Compressed air at up to 12 bar reaches a jack's motor through a brass block that must turn freely when the hose is pulled. Design the bolt that holds the block and carries the air. Datum is the top of a copper sealing ring, 1 mm thick, on the motor's cap; the cap is tapped M10 x 1 right through its 11.5 mm of metal. The block is 18 mm high. Its bore is 12 mm for the lowest 5.5 mm and 13 mm above, and air enters from the side at mid-height through a 4 mm port. The motor exhausts through about 60 mm² while its supply stays open, so the bolt must pass far less than that. Air is moist, and 8,000 a year are needed.

Brass does not rust in moist air and machines quickly, so the bolt is turned from 16 mm hexagon bar, which leaves the spanner head ready-made.

Its body follows the block's step: 11.9 mm below and 12.9 mm above, with an O-ring groove in each. The lower ring therefore slides past the side port without touching its edge. Between the rings a 9 mm waist collects air from the port at any angle of the block. The head starts 18.4 mm up, so the block keeps 0.4 mm of play and stays free to turn.

A 4 mm bore runs up from the threaded end, and one 2 mm cross hole feeds it. That jet is 3.1 mm², a small part of the exhaust area. The air lifts the bolt with at most 1.2 x 131 = 157 N, only 3.5 MPa at the thread's undercut.

The part in CadQuery (millimetres):

```python
"""Hollow bolt."""

import math
import cadquery as cq

POINT = math.tan(math.radians(31))  # a drill's point: depth for each mm of radius


def groove(d, root, z, width):
    """The corners of a square groove in a round of diameter d. Outlines are lists of (diameter, z), z rising."""
    return [(d, z), (root, z), (root, z + width), (d, z + width)]


PLUG_THREAD = 10
SWIVEL_W = 18
SWIVEL_BORE = 13
BANJO_AF, BANJO_FIT, BANJO_RINGS, BANJO_HEAD = 16, SWIVEL_BORE - 0.1, (3, 15), SWIVEL_W + 0.4
BANJO_L, JET_D = 12.5, 2  # the jet feeds the motor far less than its exhaust lets out
BANJO = [(8.6, -BANJO_L), (PLUG_THREAD, 0.7 - BANJO_L), *groove(PLUG_THREAD, 8.5, -2.3, 1.5), (PLUG_THREAD, 0), (BANJO_FIT - 1, 0), *groove(BANJO_FIT - 1, 9.6, BANJO_RINGS[0] - 1, 2), *groove(BANJO_FIT - 1, 9, 6.5, 5)[:3], (BANJO_FIT, 11.5),
         *groove(BANJO_FIT, 10.6, BANJO_RINGS[1] - 1, 2), (BANJO_FIT, BANJO_HEAD), (15, BANJO_HEAD), (15, BANJO_HEAD + 1.5), (16, BANJO_HEAD + 1.5), (18.6, BANJO_HEAD + 2.3), (18.6, BANJO_HEAD + 7.9), (15.5, BANJO_HEAD + 8.8)]
BORE_D, BORE_DEPTH = 4, BANJO_L + 10.5


def turned(outline):
    """The solid that a turned outline encloses with its axis."""
    points = [(0, outline[0][1]), *[(d / 2, z) for d, z in outline], (0, outline[-1][1])]
    return cq.Workplane("XZ").polyline(points).close().revolve(360, (0, 0), (0, 1))


hexagon = (
    cq.Workplane("XY", origin=(0, 0, BANJO[0][1]))
    .polygon(6, BANJO_AF / math.cos(math.radians(30)))
    .extrude(BANJO[-1][1] - BANJO[0][1])
)

# the blind bore, with its drill point
bore = (
    cq.Workplane("XZ", origin=(0, 0, -BANJO_L))
    .moveTo(0, -0.5)
    .lineTo(BORE_D / 2, -0.5)
    .lineTo(BORE_D / 2, BORE_DEPTH)
    .lineTo(0, BORE_DEPTH + BORE_D / 2 * POINT)
    .close()
    .revolve(360, (0, 0), (0, 1))
)

# the jet, from the groove into the bore
jet = cq.Workplane("XZ", origin=(0, 5, SWIVEL_W / 2)).circle(JET_D / 2).extrude(5)

result = turned(BANJO).intersect(hexagon).cut(bore).cut(jet)
```
